- Covers and holds the loudspeaker in the domed side of a talking household machine.
- Datum: the dome's surface at the speaker's centre, z 0, positive outward. The dome has a radius of 650 mm and a 3 mm wall.
- The wall has a hole of 62.5 mm, bored 11° off the surface's normal. Its edge must be hidden.
- Speaker: 57 mm across, 45 g, with a flat front rim 2.5 mm wide and 2.5 thick. Its cone is open over about 52 mm and lies behind the rim.
- The speaker is mounted to this part before both go into the wall from outside.
- Speech must come through clearly, and fingers must not reach the cone.
- Indoors, wiped with a damp cloth.
- 3,000 a year.

Grille and speaker mount can be one round moulding. ABS suits it: it bonds well and carries only 45 g.

A spigot of 60.4 mm passes the slanted hole. Inside it, a recess of 57.2 mm centres the speaker, whose rim is glued on a 2 mm ledge. The outer foot is 72 mm across and overlaps the slanted hole by at least 3.5 mm all round. Its underside follows the 650 mm dome with 0.07 mm left for adhesive.

The face is 60 mm across and 4.5 high, with a 2.2 mm wall. Three ring slots, 3 to 3.4 mm wide, keep fingers out. Four spokes of 2 mm, at right angles, hold the rings, so that these can't tilt toward the cone. Two are too weak: both lie on one line, so a finger that pushes with 10 N on the outer ring, 21 mm beside that line, twists each spoke with 105 N mm, to about 56 MPa, and ABS yields in shear at about 25. With four, a spoke lies under that finger and bends instead: 10 N at 5 mm from its root is 50 N mm at most, about 31 MPa in a section of 2 x 2.2 mm, and ABS yields in tension at about 40. Between two spokes, both share the push. The slots open about 1,020 mm², nearly half of the cone's 2,120.

All slots run along z, so the cavity forms them directly and the mould has no slides.

The model, in build123d:

```python
"""Speaker grille."""

import math
from build123d import *

DOME_R = 650
SPEAKER_FOOT = 72
SPEAKER_FACE = 60
SPEAKER_H = 4.5
SPEAKER_D = 57
SPEAKER_SLOTS, SPEAKER_STEP = [(10, 13), (16.2, 19.4), (22.6, 26)], (1.5, 1.4)  # the face stands on a flat rim
CUT = Mode.SUBTRACT


def outline(corners):
    """A polygon; a corner with a third number is rounded by it."""
    with BuildSketch() as sketch:
        Polygon(*[corner[:2] for corner in corners], align=None)
        for u, v, radius in [corner for corner in corners if len(corner) > 2]:
            fillet(sketch.vertices().sort_by_distance((u, v, 0))[0], radius)
    return sketch.sketch


def turned(profile):
    """A half section in (radius, Z), revolved about Z."""
    with BuildPart() as part:
        with BuildSketch(Plane.XZ):
            add(outline(profile))
        revolve(axis=Axis.Z)
    return part.part


def on_dome(r):
    """The glue line under the speaker's grille, that far from its middle."""
    return r, math.sqrt(DOME_R**2 - r * r) - DOME_R + 0.07


foot, face, seat = SPEAKER_FOOT / 2, SPEAKER_FACE / 2, SPEAKER_D / 2 + 0.1
with BuildPart() as grille:
    add(turned([(0, SPEAKER_H - 0.5), (6.5, SPEAKER_H - 0.5), (7.2, SPEAKER_H + 0.4), (9, SPEAKER_H + 0.4), (9.4, SPEAKER_H), (face, SPEAKER_H), (face + SPEAKER_STEP[0], SPEAKER_STEP[1]), (foot - 0.8, SPEAKER_STEP[1] - 0.4), (foot - 0.05, -0.1), on_dome(foot), on_dome(seat + 1.6),
                (seat + 1.5, -3.5), (seat + 0.1, -3.5), (seat, 1), (seat - 2, 1), (seat - 2.2, SPEAKER_H - 2.2), (0, SPEAKER_H - 2.2)]))
    with BuildSketch(Plane.XY.offset(1.5)):
        for inner, outer in reversed(SPEAKER_SLOTS):
            Circle(outer)
            Circle(inner, mode=CUT)
        Rectangle(2, SPEAKER_FACE, mode=CUT)  # four spokes, at right angles, so that no ring can tilt
        Rectangle(SPEAKER_FACE, 2, mode=CUT)
    extrude(amount=5, mode=CUT)

result = grille.part
```
